Lower half of a flat, fish-shaped body for an indoor model aeroplane; it carries the control gear. Datum: the mouth; x toward the belly, s aft, mm.
- Wing underside starts at (-3.6, 2.3), heading 18° toward the back: 62 straight, R250 turning 11° to the belly, 7 straight, R620 22°, 30 straight, R456 6° back, straight to run 503.
- The 6 mm wing has slots 24 x 6.2 at runs 140, 255 and 479; runs are measured along the middle of its thickness. The upper half lies above; a strip covers the last slot.
- Motor plate at s 0: 2 thick, tilted 2° with its belly edge forward, notch floor at x 18.5.
- Two servos, 19 x 7.5, pass through at x 6, s 178 and 192. A second 6 mm layer of foam, 36 x 32, surrounds both on the left face; the servo at s 178 stands on it, and its lead leaves toward the belly within this part's thickness. A third servo lies on the right face at x -34 to -18.5, s 186; its arm hub is 6 across, and a 3 mm driver reaches its screw from the belly side.
- Rod guides, 1.5 thick: (-4.1, 257), (9.2, 409).
- A 10.2 x 5.2 plug passes near s 163.
- Rudder hinge: s 604.
- Lightest possible; 20 yearly.

The part is mostly outline, so it is laser-cut from 6 mm foam, which also fits the 6.2 mm wing slots. Its curved edge follows the wing's underside and holds the wing to shape. Three tapered tabs lock it. The front two are 10 mm high and reach 4 mm into the upper half; the rear one is 6 mm high and ends flush under the strip.

The servo windows are 7.2 mm wide, so the foam grips the 7.5 mm cases. A 12 mm hole passes the plug, whose diagonal is 11.4 mm.

The third servo lies in a routed seat only 1 mm deep. Its axis then stands 2.75 mm above the face, which leaves a 3 mm driver 1.25 mm of room. The seat runs on under the arm's hub, whose 3 mm radius would otherwise rub. The slits for the guides go right through, so the laser cuts them with the outline.

The part in build123d (millimetres):

```python
"""Belly half. The origin is the mouth, on the left face: x toward the belly, y forward (minus the station s), z toward the right face."""

from math import cos, radians, sin, tan
from build123d import *

FOAM = 6  # every sheet
PLAY = 0.2  # of tabs in their slots
BELLY = [(43, 12), (81, 44), (113, 95), (134, 152), (145, 218), (147, 256), (145, 300), (138, 338), (125, 377), (112, 407),
         (95, 438), (70, 477), (61, 496), (58, 525), (63, 556), (72, 583)]
RUDDER_STATION = 604
RUDDER_BELLY = 82
WING_X, WING_STATION, NOSE_SLOPE = -6.5, 1.4, -18
CAMBER = [(62, 250, 11), (7, 620, 22), (30, 450, -6)]
JOINT_LAND, REAR_CHORD = 20, 49  # the flat ahead of the sheet joint, and the rear sheet with its spar
FRONT_TABS, TAB_ROOT, TAB_TIP, TAB_H = (140, 255), 24, 18, 10  # runs of the tabs that pass through the wing
HINGE_GAP = 0.6
HORN_T = 1.5
GUIDE_STATIONS = (257, 409)
GUIDE_TAB = 5
WIRE_R = 1.6
WIRE_PIN = 2
ROD_SPLAY = 5  # of the rod to the plane of its arm
SERVO_L, SERVO_W, SERVO_UP, SERVO_DOWN, SERVO_AXIS = 19, 7.5, 4.5, 11, 4.5
EARS_L = 27
COLLAR_H = 2.5
ARM_HUB_H = 3
ARM_T = 1.2
ARM_Z = SERVO_UP + COLLAR_H + 0.4 + ARM_HUB_H - ARM_T / 2
SERVO_GRIP = 0.3  # the foam windows are this much narrower than the case
SERVO_MIDDLE = SERVO_AXIS - SERVO_L / 2
ELEVON_SERVO_X, RIGHT_SERVO_STATION, LEFT_SERVO_STATION = 11, 192, 178  # the left servo's arm and linkage lie on the left face
DOUBLER_AT = (ELEVON_SERVO_X + SERVO_MIDDLE, (RIGHT_SERVO_STATION + LEFT_SERVO_STATION) / 2)
SERVO_PITCH = RIGHT_SERVO_STATION - LEFT_SERVO_STATION
LEAD_NOTCH_L, LEAD_NOTCH_W = 6, 4  # the way for the left servo's lead
RUDDER_SERVO_X, RUDDER_SERVO_STATION = -23, 181
SEAT_L, SEAT_DEPTH, SEAT_R = 25, 1, 3.5  # the rudder servo lies in a shallow seat, so that a driver reaches its arm's screw over the foam
LEAD_HOLE_D, LEAD_HOLE_AT = 12, (-1, 163)  # passes the battery socket
MOTOR_X, THRUST_TILT = 0.5, 2
PLATE = 44
PLATE_T = 2
PLATE_NOTCH = 4
MOUTH_BELLY = 24


def flat(points):
    """(x, station) as points of a sketch whose origin is the mouth."""
    return [(x, -station) for x, station in points]


STRETCHES = [s for length, radius, turn in CAMBER for s in ((length, 0), (radians(abs(turn)) * (radius + FOAM / 2), turn))]
REAR_RUN = sum(length for length, _ in STRETCHES)
JOINT_RUN = REAR_RUN + JOINT_LAND
HINGE_RUN = JOINT_RUN + REAR_CHORD + HINGE_GAP / 2
REAR_SLOPE = NOSE_SLOPE + sum(turn for _, turn in STRETCHES)
REAR_TAB = JOINT_RUN + REAR_CHORD / 2


def on_wing(run, lift=0):
    """(x, z) from the mouth of the point at that run, lifted from the wing's middle toward the belly."""
    x, z, slope = WING_X, -WING_STATION, radians(NOSE_SLOPE)
    for length, turn in STRETCHES:
        step = min(run, length)
        if turn and step > 0:
            radius, end = length / radians(turn), slope + radians(turn) * step / length
            x, z, slope = x + radius * (cos(slope) - cos(end)), z + radius * (sin(slope) - sin(end)), end
        else:
            x, z = x + step * sin(slope), z - step * cos(slope)
        run -= step
    return x + run * sin(slope) + lift * cos(slope), z - run * cos(slope) + lift * sin(slope)


def camber_edges(lift, start, end):
    """Lines and arcs of the wing section between two runs."""
    edges, run = [], 0
    for length, turn in STRETCHES:
        a, b = on_wing(run or start, lift), on_wing(run + length, lift)
        edges.append(Edge.make_three_point_arc(a, on_wing(run + length / 2, lift), b) if turn else Edge.make_line(a, b))
        run += length
    return [*edges, Edge.make_line(on_wing(run, lift), on_wing(end, lift))]


def on_plate(across, up=0):
    """(x, z) from the mouth of a point on the motor plate's underside."""
    tilt = radians(THRUST_TILT)
    return MOTOR_X + across * cos(tilt) - up * sin(tilt), across * sin(tilt) + up * cos(tilt)


def run_at_plate(lift):
    """Where the wing's nose flat, carried on, meets the motor plate."""
    x, z = on_wing(0, lift)
    tilt = radians(THRUST_TILT)
    return (z * cos(tilt) - (x - MOTOR_X) * sin(tilt)) / cos(radians(NOSE_SLOPE) - tilt)


BODY_END = RUDDER_STATION - HINGE_GAP / 2
SEAM_RUN = HINGE_RUN + (BODY_END + on_wing(HINGE_RUN, -FOAM / 2)[1]) / cos(radians(REAR_SLOPE))
WIRE_RISE = WIRE_PIN / 2 + WIRE_R * tan(radians(90 - ROD_SPLAY) / 2)


def rod_rise(run):
    return 2 * WIRE_RISE + run * tan(radians(ROD_SPLAY))


GUIDES = [(round(RUDDER_SERVO_X + ARM_Z + rod_rise(s - RUDDER_SERVO_STATION) - WIRE_RISE, 1), s) for s in GUIDE_STATIONS]


def tab(run, grow=0, height=TAB_H):
    """A tapered tab of the belly half, through the wing and into the back half."""
    root, tip, low = TAB_ROOT / 2 + grow, TAB_TIP / 2 + grow, FOAM / 2 - height - grow
    return [on_wing(run + root, FOAM / 2 + 1), on_wing(run - root, FOAM / 2 + 1), on_wing(run - tip, low), on_wing(run + tip, low)]


def servo_seat():
    """Plan of the rudder servo's seat: the case's floor and the tips of its ears bear on the rim."""
    with BuildSketch(Plane.XY.offset(FOAM)) as seat:
        with Locations((RUDDER_SERVO_X - SERVO_DOWN - PLAY / 2, SERVO_MIDDLE - RUDDER_SERVO_STATION)):
            RectangleRounded(SEAT_L, EARS_L + PLAY, SEAT_R, align=(Align.MIN, Align.CENTER))
    return seat.sketch


lift, nose, step = FOAM / 2, run_at_plate(FOAM / 2), PLATE / 2 - PLATE_NOTCH + PLAY / 2
end = JOINT_RUN + REAR_CHORD + PLAY
with BuildPart() as half:
    with BuildSketch():
        with BuildLine():
            add(camber_edges(lift, nose, end))
            Polyline(on_wing(nose, lift), on_plate(step), on_plate(step, PLATE_T), on_plate(MOUTH_BELLY, PLATE_T))
            Spline(on_plate(MOUTH_BELLY, PLATE_T), *flat([*BELLY, (RUDDER_BELLY, BODY_END)]))
            Polyline((RUDDER_BELLY, -BODY_END), on_wing(SEAM_RUN, -lift), on_wing(end, -lift), on_wing(end, lift))
        make_face()
        for run in FRONT_TABS:
            Polygon(*tab(run), align=None)
        Polygon(*tab(REAR_TAB, height=FOAM), align=None)  # this one ends under the tail stiffener
        # Windows for the elevon servos, which stand through the sheet, and a notch for the left one's lead
        with Locations(*flat([DOUBLER_AT])):
            with GridLocations(0, SERVO_PITCH, 1, 2):
                Rectangle(SERVO_L, SERVO_W - SERVO_GRIP, mode=Mode.SUBTRACT)
            with Locations((SERVO_L / 2, SERVO_PITCH / 2)):
                Rectangle(2 * LEAD_NOTCH_L, LEAD_NOTCH_W, mode=Mode.SUBTRACT)
        with Locations(*flat([LEAD_HOLE_AT])):
            Circle(LEAD_HOLE_D / 2, mode=Mode.SUBTRACT)
        with Locations(*flat(GUIDES)):
            SlotCenterToCenter(GUIDE_TAB, HORN_T, mode=Mode.SUBTRACT)
    extrude(amount=FOAM, dir=(0, 0, 1))
    extrude(servo_seat(), amount=-SEAT_DEPTH, mode=Mode.SUBTRACT)

result = half.part
```
